We need 50,000 a year of the upper half of a hinged pipe clamp. It presses on two flanges when a nut pulls its free end down.

Take the tube's axis as X, the joint's middle as x = 0, and this half over +Z.

- Flanges: 50.5 mm diameter, rims 2.85 mm, backs 20°, gasket 2.0 mm new and 1.7 mm squeezed; tube 38.1 mm.
- Hinge at y −33, z 0: this half turns freely, back to 120°, on a 5.45 mm rivet. The rivet's head is at x 9.4. The mating lug, radius 6.5, fills x −9 to −0.15.
- Bolt at y 38, thread 7.94 mm from z 2 to 32, swinging in from +Y about a pin at z −7.25.
- Nut: flat nose, 12.5 mm diameter. Under load it must not slide off outward.
- The lower jaw's face is at z −2.25; leave 4.5 mm between jaws.

The nut presses with 1.76 kN and the hinge holds 2.0 kN. Expect detergent, ethanol and autoclaving at 121 °C.

The free end has to admit a bolt from the side, then hold it under load. An open fork 8.5 mm wide lets the 7.94 mm thread in, and its round end centres the bolt at y 38. The nut sits in a flat seat 13.5 mm across and 1 mm deep, whose rim blocks the way out. A 0.5 mm chamfer leads the nose in.

The jaw is 10 mm thick, 9 mm under the seat. Taking the fork's two tines alone, bending at its inner end is 1,760 × 4.25 / (9.5 × 9² / 6) = 58 MPa.

Investment cast 304, annealed, yields at about 205 MPa and resists the washing. The groove stays as cast: 20° walls, 7.4 mm apart at the rim, with eased ends for a new gasket. The seat is milled, because it must be flat.

The lug runs from x 0.15 to 9, leaving 0.3 mm to its mate and 0.4 mm under the rivet's head. Its 5.6 mm hole is reamed and turns freely on the shank.

The model, in CadQuery:

```python
"""Upper half."""

from math import acos, atan2, cos, degrees, hypot, radians, sin, sqrt, tan
import cadquery as cq

FLANGE_D, FLANGE_EDGE, FLANGE_BACK = 50.5, 2.85, 20
GASKET_WEB = 1.7  # as squeezed
LIP_D, FLOOR_D = 44.4, 53.6
FLOOR_FILLET, LIP_FILLET = 0.8, 0.8  # the flanks run straight past the flanges' rims until the jaws meet
END_FILLET, END_CHAMFER = 2, 0.8  # where the groove comes out on the step
BEAR_FROM, BEAR_TO, LEAD_IN = 23, 168, 0.8  # the arc that bears on the flanges, from the hinge's side
BAND_D, BAND_W, EDGE_R = 62, 18, 1.5
HINGE_Y = -33
LUG_R, LUG_GAP, CHEEK_R, STEP_FILLET = 6.5, 0.3, 1.2, 1
STEP_ANGLE = 17  # where the lips end, about the tube's axis
BEVEL_Y, BEVEL_Z, BEVEL_R = -30.2, 10.3, 0.8  # the ridge between the step and its bevel
JAW_GAP = 4.5  # on a tight joint; it outlasts the scatter of groove, flanges and gasket
JAW_T, JAW_TIP_Y, JAW_TIP_R, JAW_ROOT_R = 10, 46, 2.5, 4
BOLT_Y = 38
FORK_W = 8.5
FORK_LEAD = 1
SEAT_D, SEAT_DEPTH, SEAT_LEAD = 13.5, 1, 0.5
LUG_HOLE = 5.6
BAND_R, LIP_R = BAND_D / 2, LIP_D / 2
JAW_IN, JAW_OUT = JAW_GAP / 2, JAW_GAP / 2 + JAW_T
FLANK = degrees(acos((BAND_R - LUG_R) / -HINGE_Y))  # the way that the flat from lug to band faces


def polar(r, angle, y=0):
    """A point of the side view, at an angle up from -Y about (y, 0)."""
    return (y - r * cos(radians(angle)), r * sin(radians(angle)))


def groove_half_width(d):
    return GASKET_WEB / 2 + FLANGE_EDGE + (FLANGE_D - d) / 2 * tan(radians(FLANGE_BACK))


def half_body():
    """What both halves share: the grooved arc over +Z, its lug on +X, and the jaw."""
    root = (sqrt(BAND_R**2 - JAW_OUT**2), JAW_OUT)
    mouth = (sqrt(LIP_R**2 - JAW_IN**2), JAW_IN)
    end_y, end_z = lip_end = polar(LIP_R, STEP_ANGLE)
    throat = 180 - degrees(atan2(end_z, end_y - HINGE_Y) - acos(LUG_R / hypot(end_y - HINGE_Y, end_z)))
    half = (
        cq.Workplane("YZ", origin=(-BAND_W / 2, 0, 0))
        .moveTo(*polar(LUG_R, FLANK, HINGE_Y))
        .lineTo(*polar(BAND_R, FLANK))
        .threePointArc((0, BAND_R), root)
        .lineTo(JAW_TIP_Y, JAW_OUT)
        .lineTo(JAW_TIP_Y, JAW_IN)
        .lineTo(*mouth)
        .threePointArc((0, LIP_R), lip_end)
        .lineTo(*polar(LUG_R, throat, HINGE_Y))
        .threePointArc((HINGE_Y, -LUG_R), polar(LUG_R, FLANK, HINGE_Y))
        .close()
        .extrude(BAND_W)
    )
    half = half.edges("|X and >Y").fillet(JAW_TIP_R)
    half = half.edges(cq.selectors.NearestToPointSelector((0, *root))).fillet(JAW_ROOT_R)

    # Bevelled step, which clears the other half's lug
    step = (
        cq.Workplane("YZ", origin=(LUG_GAP / 2, 0, 0))
        .polyline([lip_end, (BEVEL_Y, BEVEL_Z), (BEVEL_Y, BAND_R), (-BAND_D, BAND_R), (-BAND_D, -BAND_R), (end_y, -BAND_R)])
        .close()
        .extrude(-BAND_W)
        .edges(cq.selectors.NearestToPointSelector(((LUG_GAP - BAND_W) / 2, BEVEL_Y, BEVEL_Z)))
        .fillet(BEVEL_R)
    )
    half = half.cut(step)
    half = half.faces("<X or >X").edges().fillet(EDGE_R)
    cheek = half.faces("|X").faces("<X[1]")
    half = cheek.edges(cq.selectors.LengthNthSelector(-1)).fillet(CHEEK_R)

    # V-groove with rounded floor and lips
    floor, lip = (groove_half_width(FLOOR_D), -FLOOR_D / 2), (groove_half_width(LIP_D), -LIP_R)
    land = lip[0] + LIP_FILLET
    right = [floor, lip, (land, -LIP_R), (land, 1 - LIP_R)]
    left = [(-x, y) for x, y in reversed(right)]
    groove = (
        cq.Sketch()
        .polygon(right + left + right[:1])
        .vertices("<Y")
        .fillet(FLOOR_FILLET)
        .reset()
        .vertices(cq.selectors.BoxSelector((-lip[0] - 0.1, -LIP_R - 0.1, -1), (lip[0] + 0.1, -LIP_R + 0.1, 1)))
        .fillet(LIP_FILLET)
        .reset()
    )
    half = half.cut(cq.Workplane("XY").placeSketch(groove).revolve(360, (0, 0, 0), (1, 0, 0)))

    # Lead-in: a larger groove about a sunk centre eases both ends, so that they pass an unsqueezed gasket
    centre = (0, *polar(-LEAD_IN / cos(radians(BEAR_TO - BEAR_FROM) / 2), (BEAR_FROM + BEAR_TO) / 2))
    depth = BAND_R - LIP_R
    bottom, top = groove_half_width(FLOOR_D), groove_half_width(FLOOR_D - 2 * depth)
    low = -FLOOR_D / 2 - LEAD_IN
    lead_in = (
        cq.Sketch()
        .polygon([(-bottom, low), (bottom, low), (top, low + depth), (-top, low + depth), (-bottom, low)])
        .vertices("<Y")
        .fillet(END_FILLET)
        .reset()
    )
    half = half.cut(cq.Workplane("XY", origin=centre).placeSketch(lead_in).revolve(180, (0, 0, 0), (-1, 0, 0)))
    half = half.cut(cq.Workplane("XY", origin=centre).placeSketch(lead_in).extrude(-LUG_R))

    # The step blends into the lug, and the groove's end on it is chamfered
    on_tread = (LUG_GAP / 2, end_y + 0.7 * (BEVEL_Y - end_y), end_z + 0.7 * (BEVEL_Z - end_z))
    corner = half.edges(cq.selectors.NearestToPointSelector(on_tread))
    floor_end = corner.vertices("<Z").val().Center()
    half = corner.fillet(STEP_FILLET)
    grow = 1.5 * END_CHAMFER
    side = grow / cos(radians(FLANGE_BACK))
    bottom = groove_half_width(FLOOR_D + 2 * grow) + side
    top = groove_half_width(FLOOR_D - 2 * (depth + grow)) + side
    end = (
        cq.Sketch()
        .polygon([(0, -grow), (0, depth + grow), (-top, depth + grow), (-bottom, -grow), (0, -grow)])
        .vertices("<Y")
        .fillet(END_FILLET)
        .reset()
    )
    tread = cq.Plane(
        origin=(0, floor_end.y, floor_end.z),
        xDir=(1, 0, 0),
        normal=(0, BEVEL_Z - end_z, end_y - BEVEL_Y),
    )
    return half.cut(
        cq.Workplane(tread)
        .workplane(offset=-END_CHAMFER / 2)
        .placeSketch(end)
        .extrude(2 * END_CHAMFER, taper=45)
    )


def upper_casting():
    # fork, whose round end centres the bolt
    fork = (
        cq.Workplane("XY", origin=(0, JAW_TIP_Y, JAW_IN))
        .slot2D(2 * (JAW_TIP_Y - BOLT_Y) + FORK_W, FORK_W, 90)
        .extrude(JAW_T)
    )
    fork_lead = (
        cq.Workplane("XY", origin=(0, JAW_TIP_Y, JAW_IN))
        .polyline([
            (-FORK_W / 2, -FORK_LEAD),
            (FORK_W / 2, -FORK_LEAD),
            (FORK_W / 2 + FORK_LEAD, 0),
            (-FORK_W / 2 - FORK_LEAD, 0),
        ])
        .close()
        .extrude(JAW_T)
    )
    return half_body().cut(fork.union(fork_lead))


half = upper_casting()
half = half.cut(
    cq.Workplane("YZ", origin=(-BAND_W, 0, 0)).center(HINGE_Y, 0).circle(LUG_HOLE / 2).extrude(2 * BAND_W)
)

# sunk seat, whose rim leads the nut in and keeps it on the fork
half = half.cut(cq.Workplane("XY", origin=(0, BOLT_Y, JAW_OUT)).circle(SEAT_D / 2).extrude(-SEAT_DEPTH))
rim = cq.Solid.makeCone(
    SEAT_D / 2, SEAT_D / 2 + 2 * SEAT_LEAD, 2 * SEAT_LEAD, pnt=cq.Vector(0, BOLT_Y, JAW_OUT - SEAT_LEAD)
)
half = half.cut(cq.Workplane(obj=rim))

result = half
```
